Two upright steel cheeks, 40 mm thick and centred 375 mm either side of a casting machine's middle, have to be tied together across their level tops by a member that also carries a few attachments. Measured from the cheeks' front top edges, the rear faces of two upright fence brackets stand 74 mm forward, reach from 360 to 585 mm either side of the middle and start 6 mm above the cheeks; a 190 g sensor box sits in the same plane, 20 mm up, with M5 screws 30 and 130 mm left of the middle. A 50 mm square cable boom rises backward at 45° from a point 150 mm right and 26 mm back, a man's push on the fence puts 200 N on a bracket about 190 mm above the member's middle, and 20 are needed a year.

The brackets and the sensor box sit further forward than the cheeks, so the member has to reach out as well as across. A 160 x 40 mm hollow section laid flat does this in one piece: its front face lies in the brackets' plane, 74 mm ahead of the cheeks, and some 85 mm remain on top of them for welding.

Strength is no issue. The push twists the tube with 200 N x 0.19 m = 38 N m, and 38,000 / (2 x 155 x 35 x 5) = 0.7 N/mm².

The 5 mm wall is there for the sensor box. It gives M5 six turns of thread, and no nut could be held that deep inside the tube.

At 930 mm the tube ends 465 mm from the middle, so each bracket has 105 mm of its front face to be welded to. The flat top takes the boom's mitred foot.

It is sawn from S355 section, drilled, tapped, and painted with the frame.

The model, in CadQuery:

```python
"""Frame cross tube. The origin is the middle of its left end: z runs to the right, x backward and y up."""

import cadquery as cq


def both(value):
    return (-value, value)


def box_tube(width, height, wall, length):
    """Rectangular hollow section along z."""
    outer = (
        cq.Workplane("XY")
        .box(width, height, length, centered=(True, True, False))
        .edges("|Z")
        .fillet(2 * wall)
    )
    inner = (
        cq.Workplane("XY")
        .box(width - 2 * wall, height - 2 * wall, length, centered=(True, True, False))
        .edges("|Z")
        .fillet(wall)
    )
    return outer.cut(inner)


GUARD_BRACKET_X = 405
HUB_X = -80


def make_frame_cross_tube():
    holes = (
        cq.Workplane("YZ", origin=(-80, 0, 0))
        .pushPoints([(0, GUARD_BRACKET_X + 60 + HUB_X + x) for x in both(50)])
        .circle(5 / 2)
        .extrude(8)
    )
    return box_tube(160, 40, 5, 2 * GUARD_BRACKET_X + 120).cut(holes)


result = make_frame_cross_tube()
```
